This is the middle housing of a 1.8 kW servo motor. It holds the wound stator and joins the two end housings. Sizes run rearward from its front face, on the shaft's axis.

- Stator core: laminated steel, 122.09 mm outside, from 8 to 74 mm. It must stay centred and tight from 20 to 100 °C under 28.7 N m, and pass its heat outward.
- Front housing: a spigot of 120.98 mm enters 5 mm.
- Rear housing: its joint face lies at 80 mm, and a spigot of 122.38 mm enters 5 mm.
- Each end housing brings four M6 screws at (33.5, 59) mm and at quarter turns from there. They reach 14 mm in at the front and 13 at the rear.
- Both joints keep out water to IP67, with an O-ring of 1.5 mm cord round each spigot.
- Still air at 40 °C outside; all within a 130 mm square.
- 20,000 a year.

The section is the same from end to end, so the frame is an extrusion in 6063-T6, cut to 80 mm. The tube is 128 mm across. Each side has a solid rib for the M6 thread and a rib split into three cooling fins.

The bore is 122.00, so the hot frame shrinks onto the core by 0.09. Aluminium outgrows steel by that much after about 65 K. A band 48 mm long and 0.1 deep therefore holds epoxy, cured hot, between two centring lands. Peak torque is 470 N at this radius, only 0.03 MPa on the bond. A step 8 mm in stops the core, with an undercut for the first sheet's edge.

The registers are 121 and 122.4, finished after the core is in because it widens the ends. Recesses 1.15 deep squeeze the O-rings by 23%. The rear one leaves a lip of 0.8 mm, the frame's thinnest place. Threads are 16 mm deep, with 2 mm of metal at the rib's side.

The part in FreeCAD (millimetres):

```python
"""Frame. Its front face lies on z = 0, and rearward is -z. Only FRAME_FRONT and STACK_FRONT count from the motor's mounting face, 19 ahead of it."""

import math
import FreeCAD as App
import Part
from FreeCAD import Vector

NOSE = 0.4  # radius of turned inside corners
PITCH = {2: 0.4, 2.5: 0.45, 3: 0.5, 4: 0.7, 5: 0.8, 6: 1}
DRILL_POINT = 140
SQUARE = 130
HALF = SQUARE / 2
FRAME_FRONT, FRAME_L, TUBE_R = -19, 80, 64
RIB_IN, RIB_OUT, STEP_IN, STEP_TOP = 27, 38.5, 24.5, 61.8
GROOVES, GROOVE_PITCH, GROOVE_R = 5, 1.8, 0.5
FIN_T, FIN_FLOORS = 1.6, (57, 55)
BOLT, BOLT_AT, BOLT_THREAD = 6, (33.5, 59), 16
SEAT_D, UNDERCUT_L = 122, 2.5
BOND_L, BOND_GAP, BOND_RAMP = 48, 0.1, 1  # a shallow band in the stator's seat holds the epoxy, between two lands that centre the core
END_STOCK = 0.2  # the shrunk-in stator widens the frame, so its end faces and registers are finished after that, true to the stator's bore
FRONT_REGISTER, REAR_REGISTER = 121, SEAT_D + 2 * END_STOCK
SPIGOT_L = 5
REGISTER_EDGE = 0.3
FRAME_O_RING = (1.5, 1.15, 2)  # cord, and depth and width of its recess in the frame's end face
STACK = 66
STACK_FRONT = -27

ORIGIN, X, Z = Vector(0, 0, 0), Vector(1, 0, 0), Vector(0, 0, 1)


def pinwheel(point):
    return [App.Rotation(Z, 90 * side).multVec(Vector(point[0], point[1], 0)) for side in range(4)]


def tan(angle):
    return math.tan(math.radians(angle))


BOLT_HOLES = pinwheel(BOLT_AT)


def line(a, b):
    return Part.LineSegment(a, b).toShape()


def arc(*points):
    """An arc through three points (u, v)."""
    return Part.Arc(*[Vector(u, v, 0) for u, v in points]).toShape()


def outline(*corners):
    """Edges from the first to the last of the corners (u, v); a third number rounds that corner."""
    points = [Vector(corner[0], corner[1], 0) for corner in corners]
    edges, start = [], points[0]
    for i in range(1, len(points) - 1):
        corner = points[i]
        if len(corners[i]) == 3:
            radius = corners[i][2]
            back = (points[i - 1] - corner).normalize()
            ahead = (points[i + 1] - corner).normalize()
            half = back.getAngle(ahead) / 2
            a = corner + back * (radius / math.tan(half))
            b = corner + ahead * (radius / math.tan(half))
            middle = corner + (back + ahead).normalize() * (radius / math.sin(half) - radius)
            edges += [line(start, a), Part.Arc(a, middle, b).toShape()]
            start = b
        else:
            edges.append(line(start, corner))
            start = corner
    edges.append(line(start, points[-1]))
    return edges


def turned(*corners):
    """A round piece from half of its section, as (radius, z)."""
    face = Part.Face(Part.Wire(outline(*corners, corners[0])))
    face.rotate(ORIGIN, X, 90)
    return face.revolve(ORIGIN, Z, 360)


def tap_drill(d, thread):
    """Diameter and full depth of the hole under a blind thread."""
    return d - PITCH[d], thread + 2 * PITCH[d]


def tapped(d, thread):
    """What a blind tapped hole takes away, from z = 0 down."""
    core, depth = tap_drill(d, thread)
    r, mouth = d / 2, 0.2
    return turned((0, 0), (r + mouth, 0), (r, -mouth), (r, -thread), (core / 2, -thread), (core / 2, -depth), (0, -depth - core / 2 / tan(DRILL_POINT / 2)))


def o_ring_recess(register, o_ring, face, way):
    """The mouth of a bore, from its end face at z = face inward along way. The O-ring lies round the spigot that enters, and the joint faces squeeze it by 23%."""
    r, (_, depth, width) = register / 2, o_ring
    floor = face + way * depth
    return [(r + width, face), (r + width, floor, NOSE), (r + REGISTER_EDGE, floor), (r, floor + way * REGISTER_EDGE)]


def frame_section():
    gap = (RIB_OUT - RIB_IN - 3 * FIN_T) / 2
    foot_in = math.sqrt(TUBE_R ** 2 - STEP_IN ** 2)
    foot_out = math.sqrt(TUBE_R ** 2 - RIB_OUT ** 2)

    # finned rib
    edges = []
    start = [(-RIB_OUT, foot_out), (-RIB_OUT, HALF, 0.5)]
    for k, floor in reversed(list(enumerate(FIN_FLOORS))):
        right = -RIB_IN - FIN_T - k * (gap + FIN_T)
        left = right - gap
        spring = floor + gap / 2
        edges += outline(*start, (left, HALF, 0.5), (left, spring))
        edges.append(arc((left, spring), (left + gap / 2, floor), (right, spring)))
        start = [(right, spring), (right, HALF, 0.5)]
    edges += outline(*start, (-RIB_IN, HALF, 0.5), (-RIB_IN, STEP_TOP, 0.5), (-STEP_IN, STEP_TOP, 0.5), (-STEP_IN, foot_in))
    edges.append(arc((-STEP_IN, foot_in), (0, TUBE_R), (STEP_IN, foot_in)))

    # grooved rib
    start = [(STEP_IN, foot_in), (STEP_IN, STEP_TOP, 0.5), (RIB_IN, STEP_TOP, 0.5), (RIB_IN, HALF, 0.5)]
    for i in range(GROOVES):
        u = (RIB_IN + RIB_OUT) / 2 + (i - (GROOVES - 1) / 2) * GROOVE_PITCH
        edges += outline(*start, (u - GROOVE_R, HALF))
        edges.append(arc((u - GROOVE_R, HALF), (u, HALF - GROOVE_R), (u + GROOVE_R, HALF)))
        start = [(u + GROOVE_R, HALF)]
    edges += outline(*start, (RIB_OUT, HALF, 0.5), (RIB_OUT, foot_out))
    diagonal = TUBE_R / math.sqrt(2)
    edges.append(arc((RIB_OUT, foot_out), (diagonal, diagonal), (foot_out, RIB_OUT)))

    return Part.Face(Part.Wire([edge.rotated(ORIGIN, Z, -90 * side) for side in range(4) for edge in edges]))


def frame_mouth(register, face, way):
    """The O-ring's recess and the register behind it, which runs out into the narrower bore."""
    end = face + way * SPIGOT_L
    return [*o_ring_recess(register, FRAME_O_RING, face, way), (register / 2, end), (register / 2 - END_STOCK, end + way * 2 * END_STOCK)]


STATOR_SEAT, STATOR_STOP, STEP_BORE = SEAT_D / 2, STACK_FRONT - FRAME_FRONT, FRONT_REGISTER / 2 - END_STOCK
REAR_MOUTH = frame_mouth(REAR_REGISTER, -FRAME_L, 1)
BOND_REAR, BOND_FRONT = (STATOR_STOP - (STACK + way * BOND_L) / 2 for way in (1, -1))
BOND_BAND = [(STATOR_SEAT, BOND_REAR), (STATOR_SEAT + BOND_GAP, BOND_REAR + BOND_RAMP), (STATOR_SEAT + BOND_GAP, BOND_FRONT - BOND_RAMP), (STATOR_SEAT, BOND_FRONT)]
UNDERCUT = [(STATOR_SEAT, STATOR_STOP - UNDERCUT_L), (STATOR_SEAT + NOSE, STATOR_STOP - UNDERCUT_L / 2), (STATOR_SEAT + NOSE, STATOR_STOP, NOSE), (STEP_BORE, STATOR_STOP)]
FRONT_MOUTH = frame_mouth(FRONT_REGISTER, 0, -1)

frame = frame_section().extrude(Vector(0, 0, -FRAME_L))

# the ribs' feet on the tube
feet = []
for edge in frame.Edges:
    centre = edge.CenterOfMass
    if abs(centre.z + FRAME_L / 2) < 0.001 and abs(math.hypot(centre.x, centre.y) - TUBE_R) < 0.001:
        feet.append(edge)
frame = frame.makeFillet(1.3, feet)

bore = turned((0, -FRAME_L), *REAR_MOUTH, *BOND_BAND, *UNDERCUT, *FRONT_MOUTH[::-1], (0, 0))
front_hole = tapped(BOLT, BOLT_THREAD)
rear_hole = front_hole.rotated(ORIGIN, X, 180).translated(Vector(0, 0, -FRAME_L))
holes = [hole.translated(place) for place in BOLT_HOLES for hole in (front_hole, rear_hole)]

result = frame.cut(bore).cut(holes)
Part.show(result)
```
